Please design the driven pulley for a robot's wrist-bend reducer. Drive is 1:1 from a 44-tooth pulley by a round-tooth HTD 3M belt, 9 mm wide.

All lengths start at the end face of the reducer's input shaft. The shaft is 32 mm outside and 19 mm in the bore, with six M3 threads on a 25.5 mm circle in its end. The reducer's fixed housing begins 7 mm behind that face, and the inside of a cover lies 9.5 mm in front of it. The belt's middle runs 1 mm behind it. The belt arrives already hung on the motor's flanged pulley, and has to slide on from the open end.

It turns at up to 5000 rpm and carries 0.96 N m for seconds. The space is dry and closed. 600 a year.

Room along the shaft decides the shape. A pulley standing on the shaft's end would reach 11 mm out and hit the cover. This one has a recess 32 mm wide and 6 deep, so it slips back over the shaft and projects only 5 mm. With 3 mm screw heads that leaves 1.5 mm to the cover, and 1 mm to the housing behind.

Forty-four teeth give 41.3 mm outside, so about 3.3 mm of metal remains between tooth root and recess. The pull is only 0.96 / 0.021 = 46 N. The toothed face is 11 mm wide for the 9 mm belt and has no flanges, so the belt slides on; the motor's pulley guides it.

The blank is sawn from 6061 bar that already has the tooth form, then turned and drilled for six M3 through the 5 mm web.

CAD program (CadQuery, mm):

```python
"""J5 pulley."""

import math
import cadquery as cq

# Hollow-shaft strain wave unit: its input shaft
BORE = 19
IN_D = 32
IN_PCD = 25.5
INPUT_SCREWS = 6
CLEAR = 3.4

# HTD belt stage
PITCH = 3
WIDTH = 9
DRIVEN = 44
RECESS = 6
WEB = 5
FACE = WIDTH + 2

# HTD form: the belt's land from its pitch line; the pulley groove's depth and its radii at root and tip
LAND = 0.38
DEPTH = 1.28
ROOT = 0.91
TIP = 0.3
HTD_FLANK = 7

pulley_d = round(2 * (DRIVEN * PITCH / math.tau - LAND), 2)
rim = pulley_d / 2


def flipped(point):
    return cq.Vector(point.x, -point.y)


def tooth_space():
    """The groove on +x: a round root, two sloping flanks, and a radius at each tip."""
    flank = math.radians(HTD_FLANK)
    along = cq.Vector(math.cos(flank), math.sin(flank))
    normal = cq.Vector(-math.sin(flank), math.cos(flank))
    foot = cq.Vector(rim - DEPTH + ROOT, 0) + normal * ROOT
    rise = foot.dot(normal) + TIP
    tip_centre = normal * rise + along * math.sqrt((rim - TIP) ** 2 - rise ** 2)
    outward = tip_centre.normalized()
    top = tip_centre - normal * TIP
    middle = tip_centre + (outward - normal).normalized() * TIP
    end = tip_centre + outward * TIP
    return (
        cq.Workplane("XY")
        .moveTo(end.x, end.y)
        .threePointArc(middle, top)
        .lineTo(foot.x, foot.y)
        .threePointArc((rim - DEPTH, 0), flipped(foot))
        .lineTo(top.x, -top.y)
        .threePointArc(flipped(middle), flipped(end))
        .lineTo(end.x + 1, -end.y)
        .lineTo(end.x + 1, end.y)
        .close()
        .extrude(FACE)
    )


# z = 0 is the end that slips over the reducer's input shaft.
pulley = (
    cq.Workplane("XZ")
    .polyline([
        (IN_D / 2, 0.3),
        (IN_D / 2 + 0.3, 0),
        (rim, 0),
        (rim, FACE),
        (BORE / 2, FACE),
        (BORE / 2, RECESS),
        (IN_D / 2, RECESS),
    ])
    .close()
    .revolve(360, (0, 0, 0), (0, 1, 0))
)

grooves = cq.Workplane("XY").polarArray(0, 0, 360, DRIVEN).eachpoint(tooth_space().val())
pulley = pulley.cut(grooves)

# input screws
pulley = (
    pulley.faces(">Z")
    .workplane(origin=(0, 0, RECESS + WEB))
    .polarArray(IN_PCD / 2, 0, 360, INPUT_SCREWS)
    .hole(CLEAR)
)

result = pulley
```
